- Purpose: hold a camera close behind the window of an underwater vehicle, and hide the electronics from view.
- Datum: the plane of four M3 standoff tops, on the hull's axis; forward is positive.
- Standoffs: on a 42 mm radius, every 90°, turned 22.5° anticlockwise (seen from the front) from the diagonals of the upright camera; M3 pan screws from the front.
- Camera: board 33 mm square, its front face at 9 mm, with four holes at 28 x 28 mm for 2.2 mm tapping screws driven from behind. The lens is 18 mm across and reaches 27.7 mm.
- Window: back of the glass at 28.3 mm. From 25.6 mm on, the housing narrows to a 54 mm bore.
- A flat cable reaches the camera from behind.
- Load: an 18 g camera, and handling shocks. Dry air inside.
- 3,000 per year.

One piece can be both bracket and mask if it is shaped like a hat. The brim, 94 mm across and 2 mm thick, lies on the standoffs. The crown rises 26.3 mm, just into the window's bore, where its rounded edge leaves more than 1 mm of air all round. Only the lens shows, through an 18.6 mm hole.

Four posts hang from the crown's inside down to the camera's board at 9 mm. The screws enter them from behind, so none is visible through the glass. The underside is open for the flat cable.

PC-ABS is tough enough for the shocks, and moulding gives the thin hat with its posts in one shot. The crown's sides slope and the posts taper, so the piece leaves a mould that opens along the axis. Inside corners are rounded 1 mm and the crown's outer corner 3 mm, which keeps the wall even round the bend.

The part in FreeCAD (millimetres):

```python
"""Camera carrier. A hat whose crown masks the cabin behind the window."""

import FreeCAD as App
import Part
from FreeCAD import Vector
from math import cos, hypot, radians, sin, tan

CORNERS = ((1, 1), (-1, 1), (-1, -1), (1, -1))  # seen from behind: upper left, upper right, lower right, lower left
DRAFT = tan(radians(0.6))
PILOT_D = 1.75
POST_R = 42
STACK_TURN = 22.5
CARRIER_T, CARRIER_HEIGHT, CAMERA_SEAT, CAMERA_HOLES = 2, 26.3, 9, 28
CARRIER = [(28.8, 0), (47, 0), (46.95, CARRIER_T), (30.5, CARRIER_T), (26.2, CARRIER_HEIGHT), (9.3, CARRIER_HEIGHT),
           (9.3, CARRIER_HEIGHT - CARRIER_T), (24.5, CARRIER_HEIGHT - CARRIER_T)]
INSIDE_ROUND, OUTSIDE_ROUND = 1, 3  # where the walls meet


def half_section(points):
    """The face that a round piece is revolved from."""
    return Part.Face(Part.makePolygon([Vector(r, 0, z) for r, z in [*points, points[0]]]))


def circles(piece, *corners):
    """The edges of a round piece at these corners of its half section."""
    return [e for e in piece.Edges if isinstance(e.Curve, Part.Circle)
            and any(hypot(e.Curve.Radius - r, e.Curve.Center.z - z) < 0.01 for r, z in corners)]


def drafted_pin(x, y, start, end, r, taper=DRAFT):
    """A boss or core pin along z that has radius r at its start and grows toward its end."""
    return Part.makeCone(r, r + abs(end - start) * taper, abs(end - start), Vector(x, y, start), Vector(0, 0, end - start))


posts = [(x * CAMERA_HOLES / 2, y * CAMERA_HOLES / 2) for x, y in CORNERS]
carrier = half_section(CARRIER).revolve(Vector(0, 0, 0), Vector(0, 0, 1), 360)
carrier = carrier.makeFillet(OUTSIDE_ROUND, circles(carrier, CARRIER[0], CARRIER[4]))
carrier = carrier.makeFillet(INSIDE_ROUND, circles(carrier, CARRIER[3], CARRIER[7]))
carrier = carrier.fuse([drafted_pin(x, y, CAMERA_SEAT, CARRIER_HEIGHT - 1, 2.2) for x, y in posts]).removeSplitter()

# where the posts meet the underside of the crown
crown_z = CARRIER_HEIGHT - CARRIER_T
carrier = carrier.makeFillet(INSIDE_ROUND, circles(carrier, (2.2 + (crown_z - CAMERA_SEAT) * DRAFT, crown_z)))

carrier = carrier.cut([drafted_pin(x, y, CAMERA_SEAT + 8.6, CAMERA_SEAT, PILOT_D / 2 - 0.03) for x, y in posts])
angles = [radians(45 + STACK_TURN + 90 * i) for i in range(4)]
carrier = carrier.cut([Part.makeCylinder(1.7, CARRIER_T + 2, Vector(POST_R * cos(a), POST_R * sin(a), -1)) for a in angles])

result = carrier
Part.show(result)
```
